Four power leads leave the top of a servo motor. This piece houses their joints and holds the potting poured round them. Datum: centre of the seat on the motor, Z up, -Y to the front.

- Seat: recess 17.8 × 8.2 mm, 1 mm deep.
- Three 1 mm phase pins rise to 7.5 mm at x = 2.1, -2.1 and -6.3, y = -0.5. Leads of 2 mm are soldered to their tops.
- A 2 mm earth lead comes up through the seat at x = 6.3, y = -0.5.
- Cap, fitted last from above: its plate lies 13 mm above the seat. Its front apron is 15.6 mm wide and hangs 3.7 mm down. Three tabs, 3 × 1 mm at 6 mm pitch and centred on y = -4.3, reach 1.2 mm lower.
- 230 V between phases, IP55, about 90 °C.
- With its cap it must stay within 21 mm of the seat.
- Yearly need: 50,000.

The phases must stay apart while the potting is still liquid, so each lead gets its own cell. The cells are 3.1 × 5.2 mm and open at both ends, with about 1 mm of wall between them. They stop at 9.2 mm, above the solder joints at 7.5 mm.

Above the cells one common room, open to the front, takes the cap's apron. Three notches in its sill receive the tabs. The outer wall there thins with the draft from 1.38 mm at the sill to 1.28 mm at the top.

The foot is 17.6 × 8 mm, 0.1 mm clear all round in its recess. Above 3.5 mm the block widens to 18.6 × 10 mm, and the mould parts at that step. The cells are cored from above with 0.55° of draft, so no slide is needed. PBT-GF30 V0 insulates, resists flame and keeps its shape at 90 °C.

The model, in CadQuery:

```python
"""Lead outlet. Stands on the body's pad, Z up and -Y to the front: one cell for each lead."""

import cadquery as cq

LEAD_PITCH = 4.2
OUTLET_W = 18.6
OUTLET_L = 10
OUTLET_H = 13
FOOT_W, FOOT_L, FOOT_H, SILL_H, OUTLET_WALL = 17.6, 8, 3.5, 9.2, 1.4
CELL_W, CELL_L = 3.1, 5.2
CAP_TAB = (3, 1.2)
CAP_TAB_PITCH = 6
LEAD_X = [LEAD_PITCH * (k - 1.5) for k in range(4)]  # V, W, U, earth


def level(z):
    return cq.Workplane("XY", origin=(0, 0, z))


def rounded(w, l, r):
    return cq.Sketch().rect(w, l).vertices().fillet(r)


foot = level(FOOT_H).rect(FOOT_W, FOOT_L).extrude(-FOOT_H, taper=1)
body = (
    level(FOOT_H)
    .placeSketch(rounded(OUTLET_W, OUTLET_L, 0.6))
    .extrude(OUTLET_H - FOOT_H, taper=0.7)
)
cap_room = (  # the cap's room, open to the front
    level(OUTLET_H)
    .center(0, -OUTLET_WALL)
    .rect(OUTLET_W - 2 * OUTLET_WALL, OUTLET_L)
    .extrude(SILL_H - OUTLET_H, taper=0.7)
)
cells = (
    level(SILL_H)
    .pushPoints([(x * 0.97, 0) for x in LEAD_X])
    .placeSketch(rounded(CELL_W, CELL_L, 0.5))
    .extrude(-SILL_H, taper=0.55)
)
notches = (  # notches for the cap's tabs
    level(SILL_H)
    .pushPoints([(k * CAP_TAB_PITCH, -OUTLET_L / 2) for k in (-1, 0, 1)])
    .rect(CAP_TAB[0] + 0.2, 2 * OUTLET_WALL - 0.2)
    .extrude(-CAP_TAB[1] - 0.1, taper=1)
)

result = foot.union(body).cut(cap_room).cut(cells).cut(notches)
```
